- Top plate of a washing drone's body, 44 mm above the lower plate; 120 a year, outdoors and wet.
- Datum: body centre, x aft, y sideways, mm. All positions are mirrored in y.
- Four arm forks, M4 threads: (±127.4, 101.0), (±155.9, 77.1), (±139.0, 114.8), (±167.4, 90.9). Each pushes 0.8 kN in the plate's plane.
- Four leg pillars, M4 threads: (±100, 87.1), (±100, 111.1). A hard landing puts 2.2 kN in plane on each.
- Plastic posts for 2.9 mm screws: (0, 126), (±125, 126), (167, 68), (−167, 66), (±48, 72.5).
- Twelve press-in standoffs for the cover, knurled shank 4.24 mm: (−66, 85), (6, 85), (−137, 83), (77, 83), (−187, 36), (127, 36).
- An electronics shelf, 216 × 114 mm with 8 mm corners, centred at x = −3, must lift out through it.
- Side panels stand at y = ±135.3, the tail panel at x = 176.3. The nose below reaches x = −213.

The heavy loads lie in the plane, so a thin flat sheet does the job. I take 1.5 mm 6061-T6, laser cut and anodised. The worst place is a pillar: 2.2 kN on two M4 screws gives 1,100/(4 × 1.5) = 183 MPa of bearing pressure, which this alloy takes.

The outline is 384 × 270 mm. It stops 0.3 mm short of the side and tail panels, and narrows forward to x = −208 to carry the front cover standoffs. Corners are rounded to 14 mm.

The hatch is 220 × 128 mm with 20 mm corners, centred at x = −2. That leaves 4 mm over the shelf's length and 14 mm over its width, and keeps the metal round forks and pillars whole. The corners are tighter: lifted straight up, the shelf's front corners catch the hatch's by 0.1 mm. Once unscrewed it is moved 1 mm aft, and then all four clear by 0.8 mm.

Holes are 4.5 mm for M4 and 3.4 mm for the post screws. The standoffs get 4.2 mm holes, so that their knurls bite. The bite is only 0.04 mm and a laser holds about ±0.1 mm, so these twelve are cut at 4.0 mm and reamed to 4.2 mm before anodising.

The part in FreeCAD (millimetres):

```python
"""Upper plate."""

import math

import FreeCAD as App
import Part
from FreeCAD import Vector


def sin(degrees):
    return math.sin(math.radians(degrees))


def cos(degrees):
    return math.cos(math.radians(degrees))


def pos(x, y, z=0):
    return App.Placement(Vector(x, y, z), App.Rotation())


def rot_x(degrees):
    return App.Placement(Vector(0, 0, 0), App.Rotation(Vector(1, 0, 0), degrees))


def rot_z(degrees):
    return App.Placement(Vector(0, 0, 0), App.Rotation(Vector(0, 0, 1), degrees))


def square(x, y):
    """Four places, symmetric about both axes."""
    return [(sx * x, sy * y) for sx, sy in CORNERS]


CORNERS = ((-1, -1), (1, -1), (1, 1), (-1, 1))
POD_XY = 416
ARM_SWEEP = 50                      # from the x axis
DIHEDRAL = 5
ARM_LENGTH = 390                    # pivot to rotor axis
PIVOT_DROP = 8                      # pivot below the arm's axis
CLEAR = {2.5: 2.9, 3: 3.4, 4: 4.5}
STANDOFF_HOLE = 4.2
BELLY_T, DECK_T = 2, 1.5
BELLY_Z = 433                       # the folded pods pass over the skids and hang clear of the floor
FLOOR_Z = BELLY_Z + BELLY_T
PIVOT_Z = FLOOR_Z + 13
BODY_X, BODY_Y = 176, 135
DECK_HALF = ((-208, 60), (-150, BODY_Y), (164, BODY_Y), (BODY_X, 118))
DECK_R = 14
HATCH, HATCH_X, HATCH_R = (220, 128), -2, 20              # shelf and power board lift out through it
CROWN_X = -30
COVER_SCREWS = [(CROWN_X + x, y) for place in ((36, 85), (107, 83), (157, 36)) for x, y in square(*place)]
POST_IN = 9
SIDE_POSTS = (-125, 0, 125)
TAIL_POSTS = (-68, 68)
NOSE_FIN_Y = 66
NOSE_FIN_X = POST_IN - BODY_X
BAY_POSTS = square(48, 72.5)
CHEEK_T = 11
FORK_GAP = 26.1
CHEEK_Y = (FORK_GAP + CHEEK_T) / 2
FORK_SCREWS = [(x, y) for x in (-39, -21) for y in (-CHEEK_Y, CHEEK_Y)]
LEG_X = 100
SPLAY = 21
FITTING_D = 31
SKID_Y = 256
SKID_Z = FITTING_D / 2 + 1
LEG_TOP = (BELLY_Z - SKID_Z) / cos(SPLAY)
SOCKET_SCREW_Y = (-9, 15)
PILLAR_SCREWS = [(0, y) for y in SOCKET_SCREW_Y]
HEADINGS = [math.degrees(math.atan2(sy * sin(ARM_SWEEP), sx * cos(ARM_SWEEP))) for sx, sy in CORNERS]
FOLD_REACH = ARM_LENGTH * cos(DIHEDRAL) - PIVOT_DROP * sin(DIHEDRAL)
FOLDS = [pos(x, y, PIVOT_Z) * rot_z(h) * pos(-FOLD_REACH, 0) for (x, y), h in zip(square(POD_XY, POD_XY), HEADINGS)]
SIDES = [rot_z(turn) * pos(0, SKID_Y, SKID_Z) * rot_x(SPLAY) for turn in (180, 0)]
AFT = (-1, 1)                       # the way aft along each side's own x
LEGS = [side * pos(aft * x, 0) for side, aft in zip(SIDES, AFT) for x in (-LEG_X, LEG_X)]
SOCKET_TOPS = [leg * pos(0, 0, LEG_TOP) * rot_x(-SPLAY) for leg in LEGS]
PANELS = [rot_z(turn) * pos(0, BODY_Y, FLOOR_Z) for turn in (180, 0)]
TAIL = rot_z(-90) * pos(0, BODY_X, FLOOR_Z)


def plan(place, x, y):
    """A point of that place, in the airframe's plan."""
    point = place.multVec(Vector(x, y, 0))
    return round(point.x, 4), round(point.y, 4)


FORK_HOLES = [plan(fold, x, y) for fold in FOLDS for x, y in FORK_SCREWS]
PILLAR_HOLES = [plan(top, x, y) for top in SOCKET_TOPS for x, y in PILLAR_SCREWS]
NOSE_POSTS = [(NOSE_FIN_X, y) for y in (-NOSE_FIN_Y, NOSE_FIN_Y)]
POST_HOLES = [*(plan(panel, x, -POST_IN) for panel in PANELS for x in SIDE_POSTS), *(plan(TAIL, x, -POST_IN) for x in TAIL_POSTS), *NOSE_POSTS, *BAY_POSTS]


def round_corners(solid, radius):
    """Fillet the upright edges."""
    return solid.makeFillet(radius, [e for e in solid.Edges if e.BoundBox.ZLength > DECK_T / 2])


def deck_outline(thickness):
    points = [Vector(x, -y, 0) for x, y in DECK_HALF] + [Vector(x, y, 0) for x, y in reversed(DECK_HALF)]
    face = Part.Face(Part.makePolygon(points + points[:1]))
    return round_corners(face.extrude(Vector(0, 0, thickness)), DECK_R)


def hatch(thickness):
    length, width = HATCH
    opening = Part.makeBox(length, width, thickness, Vector(HATCH_X - length / 2, -width / 2, 0))
    return round_corners(opening, HATCH_R)


DECK_DRILLING = {CLEAR[4]: FORK_HOLES + PILLAR_HOLES, CLEAR[3]: POST_HOLES, STANDOFF_HOLE: COVER_SCREWS}
thickness = DECK_T
drilling = DECK_DRILLING

part = deck_outline(thickness).cut(hatch(thickness))
holes = [Part.makeCylinder(d / 2, thickness, Vector(x, y, 0)) for d, places in drilling.items() for x, y in places]

result = part.cut(holes)
Part.show(result)
```
